- Takes hot R404A gas from a chiller's compressor to its condenser, at up to 28 bar.
- Datum: cabinet centre at floor level; x right, y rear, z up, in mm.
- Compressor socket: bore 12.8, 10 deep, mouth at (140,260,232), facing rear. The compressor rocks on rubber mounts at each start and stop.
- Condenser socket: same bore and depth, mouth at (250,-195,585), facing rear.
- A pressure switch, its top at (221,180,214), reads this line by a thin capillary. That ends in a saddle fitting, 20 long, with a 3 mm bore, which needs a straight stretch of tube.
- Keep clear of: the fan shroud, out to x 203; a lagged pipe, out to x 200 at z 575 to 615; the rear post, beyond x 270 and y 318; the right panel at x 313; the shelf flange at z 635.
- 500 a year.

One end of this pipe moves with the compressor and the other is fixed, so a short, direct run would load the brazed joints at every start. I give it about 0.98 m of tube with legs along all three axes, so some leg can flex whichever way the compressor rocks.

The tube is 12.7 x 0.8 mm copper, which brazes into both sockets. At 28 bar the wall sees 2.8 x 11.1 / (2 x 0.8) = 19 MPa, low even for copper softened by brazing.

Five right-angle bends have a radius of 26 mm, about two diameters, with at least 34 mm of straight tube beside each for the bender to grip. The line goes up and forward at x = 250, in line with the condenser socket and between shroud and side panel.

The rear upright has 96 mm of straight tube. Near its middle a 3 mm hole through the front wall only serves the saddle for the pressure switch.

The part in CadQuery (millimetres):

```python
"""Discharge line."""

import cadquery as cq

Z_BASE = 110
FINS_Y = (-345, -225)
HEADER_X = 250
Z_HEADERS = (155, 585)
COMPRESSOR = (40, 170)
MOUNT_H = 22
HIGH_TAP = cq.Vector(HEADER_X, 310, 305)
TAP_HOLE = 3
GAS_D = 12.7
LINE_WALL = 0.8
LAP = 10
Y = cq.Vector(0, 1, 0)

Z_COMPRESSOR = Z_BASE + MOUNT_H
DISCHARGE = cq.Vector(100, 90, 100)
DISCHARGE_PORT = cq.Vector(*COMPRESSOR, Z_COMPRESSOR) + DISCHARGE - Y * LAP
HEADER_Y = FINS_Y[1] + 30
DISCHARGE_LINE = ([DISCHARGE_PORT, (DISCHARGE_PORT.x, HIGH_TAP.y, DISCHARGE_PORT.z), (HEADER_X, HIGH_TAP.y, DISCHARGE_PORT.z), (HEADER_X, HIGH_TAP.y, 380),
                   (HEADER_X, 130, 380), (HEADER_X, 130, Z_HEADERS[1]), (HEADER_X, HEADER_Y - LAP, Z_HEADERS[1])], GAS_D, LINE_WALL, 26)


def pipe(points, d, wall, radius):
    """A tube through corner points, starting along y."""
    path = cq.Wire.makePolygon([cq.Vector(p) for p in points]).fillet(radius)
    return (
        cq.Workplane("ZX", origin=points[0])
        .circle(d / 2)
        .circle(d / 2 - wall)
        .sweep(path)
    )


tap = (
    cq.Workplane("ZX", origin=HIGH_TAP - Y * (GAS_D / 2))
    .circle(TAP_HOLE / 2)
    .extrude(GAS_D / 4, both=True)
)

result = pipe(*DISCHARGE_LINE).cut(tap)
```
